Fitters need points under a concrete hopper's collar from which to hang a chain hoist, while they change valves or the hydraulic unit. The heaviest lift is 250 kg with the hoist; count 5 kN to cover snatching.

The collar has a horizontal flange, 12 mm thick, that ends in a straight vertical edge. The point goes on that edge, and nothing may stand above the flange's top face. Outward from the edge there is 137 mm to the next beam. The hoist's hook is up to 30 mm thick and enters horizontally, square to the edge. Its saddle should hang at least 100 mm below the flange, so that the hook can turn. Each hopper has four such points, which makes 80 a year.

A flat plate against the flange's edge, with an eye below, does the job and takes only 12 mm of the 137 mm of room.

The eye is 36 mm, so a 30 mm hook passes freely. Its centre is 115 mm below the flange's underside, which puts the hook's saddle at about 133 mm. Round it the plate has a radius of 42 mm, leaving 24 mm of steel each side. At 5 kN that carries 5,000 / (2 × 24 × 12) = 9 MPa.

Towards the flange the plate widens to 190 mm. The load spreads into a long weld above and below the edge, and a slanting pull does not peel it at one end. The plate's top is flush with the flange's. With a square edge there, the upper weld would have no corner to lie in, and its whole bead would stand above the flange, where nothing may. So the top edge on the flange's side has a bevel of 5 mm at 45°, and the weld that fills this is ground flush. The plate is the same left and right, so one shape serves both sides of the hopper: it is turned round to bring the bevel against the flange.

It is laser-cut from 12 mm S355, eye included. The bevel is then ground, and the plate is painted after welding.

CAD program (build123d, mm):

```python
"""Hanging lug, drawn lying flat: x runs along the flange's edge, y up from the flange's underside, z through the plate."""

from build123d import *

H_FLANGE = 12


def anticlockwise(points):
    return points if sum(a[0] * b[1] - b[0] * a[1] for a, b in zip(points, [*points[1:], points[0]])) > 0 else points[::-1]


def mirrored(half):
    """A whole outline from its half at +x."""
    return [*half, *[(-x, y) for x, y in half[::-1]]]


t = H_FLANGE
outline = mirrored([(38, -120), (95, 0), (95, H_FLANGE)])
holes = [((0, -115), 36)]
eyes = [((0, -115), 42)]
rounded = ()
r = 0
bevel = 5  # for the upper weld, which is ground flush

with BuildPart() as part:
    with BuildSketch() as sketch:
        Polygon(*anticlockwise(list(outline)), align=None)
        if rounded:
            fillet([sketch.vertices().sort_by_distance((*corner, 0))[0] for corner in rounded], r)
        for point, radius in eyes:
            with Locations(point):
                Circle(radius)
        for point, d in holes:
            with Locations(point):
                Circle(d / 2, mode=Mode.SUBTRACT)
    extrude(amount=t)
    chamfer(part.edges().group_by(Axis.Y)[-1].sort_by(Axis.Z)[-1], bevel)  # the face at z = t goes against the flange

result = part.part
```
